- Hangs a spray head under a drone's rear rotor and leads its hose and cable down to it.
- Top: a socket in the motor's nut, 22.3 mm bore and 22 mm deep, with three M5 set screws 13 mm from the stalk's upper end.
- Bottom: the head's axis is parallel to the nut's, 78 mm toward the aircraft. Its neck rises at 45° and takes the last 22 mm of the stalk. The stalk's end lies 164 mm below its upper end and 59 mm to the side.
- Two M2.5 screws hold the neck, one each side, 12 mm from that end.
- Inside run a 10 mm hose and a 4.4 mm cable.
- A knock of 100 N on the head's foot, 254 mm below the stalk's upper end.
- Spray all day. 60,000 a year.

One bent tube can be bracket and conduit at once. The socket sets the outside at 22 mm. Hose and cable side by side need 14.4 mm, and a 2.5 mm wall leaves a 17 mm bore, so both can be drawn through.

That wall is also enough to tap for the M2.5 screws, so no nuts are needed inside against the hose.

A 100 N knock acts 232 mm below the nut's mouth and gives 23 N m. On 673 mm³ that is 34 MPa, far below the yield of 6061-T6.

The tube has a single 45° bend at 44 mm radius, twice its diameter, with a straight part at each end for the socket and the neck. It is bent soft and then aged to full strength. After drilling it is tumbled, so that no edge chafes the hose, and painted.

CAD program (build123d, mm):

```python
"""Spray stalk. The origin is the middle of its upper end; z points down, and the aircraft lies toward -x."""

from collections import defaultdict, namedtuple
from build123d import *

BOTH = (1, -1)
PITCH = {2.5: 0.45, 3: 0.5, 4: 0.7, 5: 0.8, 6: 1, 8: 1.25, 10: 1}  # ISO 261 coarse threads, and M10 x 1 for a hose fitting
STALK_D, STALK_WALL, STALK_DROP, STALK_BEND, STALK_R, STALK_RUN = 22, 2.5, 105, 45, 44, 84
HEAD_WALL = 2.5
HEAD_SOCKET = (26, 48)
CUT = Mode.SUBTRACT
Y = Vector(0, 1, 0)
FLIP = Rot(180, 0, 0)


def spot(place, x=0, y=0, z=0):
    return (place * Pos(x, y, z)).position


def way(place, x=0, y=0, z=0):
    return spot(place, x, y, z) - place.position


def facing(at, z, x=None):
    """A place at a point, with its z along a direction."""
    return Plane(Vector(at), x_dir=x, z_dir=z).location


def outline(points, r=0):
    anticlockwise = sum(a[0] * b[1] - b[0] * a[1] for a, b in zip(points, [*points[1:], points[0]])) > 0
    with BuildSketch() as sketch:
        Polygon(*(points if anticlockwise else points[::-1]), align=None)
        if r:
            fillet(sketch.vertices(), r)
    return sketch.sketch


def pattern(feature, at, mode):
    """Adds or cuts a feature at a place, or at each of a list of places."""
    add([place * feature for place in (at if isinstance(at, list) else [at])], mode=mode)


def turned(profile, at=Pos(), mode=Mode.ADD):
    """Revolves (radius, z) points about the z of a place."""
    with BuildPart() as feature:
        revolve(Plane.XZ * outline(profile), Axis.Z)
    pattern(feature.part, at, mode)


Drilling = namedtuple("Drilling", "at along d depth tap ream sink seat")  # tap: the thread's length; sink: the lead-in's width


def hole(place, d, depth, tap=0, ream=False, sink=0, seat=False):
    """A hole that goes down the z of a place; a seat is drilled to a depth stop."""
    return Drilling(place.position, way(place, z=-1), d, depth, tap, ream, sink, seat)


def drill(holes):
    alike = defaultdict(list)
    for h in holes:
        alike[h.d, h.depth, h.tap, h.sink].append(facing(h.at, h.along))
    for (d, depth, tap, sink), places in alike.items():
        r = (d - PITCH[d]) / 2 if tap else d / 2
        mouth = [(d / 2 + sink, 0), (d / 2, sink)] if sink else [(d / 2, 0)]
        turned([(0, 0), *mouth, *([(d / 2, tap), (r, tap)] if tap else []), (r, depth), (0, depth + 0.6 * r)], places, CUT)


def bent_tube(points, radius, d, wall):
    with BuildPart() as part:
        with BuildLine() as path:
            FilletPolyline(*points, radius=radius)
        with BuildSketch(Plane(points[0], z_dir=points[1] - points[0])):
            Circle(d / 2)
            Circle(d / 2 - wall, mode=CUT)
        sweep(path=path.wire())
    return part.part


STALK_END = Pos(0, 0, STALK_DROP) * Rot(0, -STALK_BEND, 0) * Pos(0, 0, STALK_RUN)
HEAD_NECK = Rot(0, STALK_BEND, 0)  # z up the stalk
HEAD_ON_STALK = STALK_END * Pos(0, 0, HEAD_SOCKET[0]) * Rot(0, STALK_BEND, 0) * FLIP
NECK_SCREWS = [HEAD_NECK * facing((0, k * (STALK_D / 2 + HEAD_WALL), HEAD_SOCKET[0] + 12), Y * k) for k in BOTH]


def stalk_head_holes():
    return [hole(HEAD_ON_STALK * p * Pos(0, 0, -HEAD_WALL), 2.5, 5.5, 4) for p in NECK_SCREWS]


def stalk_points():
    return [Vector(), Vector(0, 0, STALK_DROP), STALK_END.position]


with BuildPart() as part:
    add(bent_tube(stalk_points(), STALK_R, STALK_D, STALK_WALL))
    drill(stalk_head_holes())

result = part.part
```
